- The fixed scale for a hand-fed milling quill with 80 mm of travel, read in whole millimetres.
- Carrier: an upright steel post with a flat face 22 mm wide. Its flat part runs from 14 to 117 mm above the post's base, and it can be tapped.
- Zero belongs 110 mm above the base; readings increase downward.
- A disc with a 1 mm rim travels past one long edge of the face, less than 1 mm away. Nothing may stick out beyond that edge.
- Oil, coolant and wiping.
- Quantity: 60 a year.

The strip is as wide as the post, 22 mm, so its marked edge comes right up to the moving disc. It is 94 mm long: 80 of scale and 7 beyond each end, which just fits the flat part above zero.

Marks start at the disc's edge. Lengths of 4, 6 and 9 mm distinguish single, fifth and tenth millimetres, so depths can be counted quickly. They are 0.4 wide and 0.3 deep, to outlast wiping.

Two 4.5 mm holes, level with 0 and 80, take M4 screws. They are offset 4.4 mm from the centreline, away from the marks, so the heads don't cover the long ones.

Stainless 304, 0.91 mm thick, needs no coating. One laser job engraves and cuts it, including the 3 mm corners, with no tooling.

CAD program (FreeCAD, mm):

```python
"""Depth scale. A strip with a tick for each millimetre. The origin lies on its back, abreast of the zero."""

import FreeCAD as App
import Part
from FreeCAD import Vector

CLEARANCE = {4: 4.5, 6: 6.6, 8: 9, 12: 13, 16: 16.5}
STROKE = 80
TICK_W = 0.8
TICK_DEPTH = 0.3
RULE_W, RULE_MARGIN, RULE_CORNER = 22, 7, 3
RULE_TICKS = ((1, 4), (5, 6), (10, 9))  # apart, length
SCALE_T = 0.91
RULE_HOLES = [Vector(depth, -RULE_W / 5, 0) for depth in (0, STROKE)]

rule = Part.makeBox(STROKE + 2 * RULE_MARGIN, RULE_W, SCALE_T, Vector(-RULE_MARGIN, -RULE_W / 2, 0))
corners = [e for e in rule.Edges if e.BoundBox.ZLength > SCALE_T / 2]
rule = rule.makeFillet(RULE_CORNER, corners)

cutters = []
for depth in range(STROKE + 1):
    # the longest tick that falls on this millimetre
    length = max(length for step, length in RULE_TICKS if depth % step == 0)
    corner = Vector(depth - TICK_W / 4, RULE_W / 2 - length, SCALE_T - TICK_DEPTH)
    cutters.append(Part.makeBox(TICK_W / 2, 2 * length, 2 * TICK_DEPTH, corner))
for hole in RULE_HOLES:
    cutters.append(Part.makeCylinder(CLEARANCE[4] / 2, SCALE_T + 2, hole - Vector(0, 0, 1)))

result = rule.cut(Part.makeCompound(cutters))
Part.show(result)
```
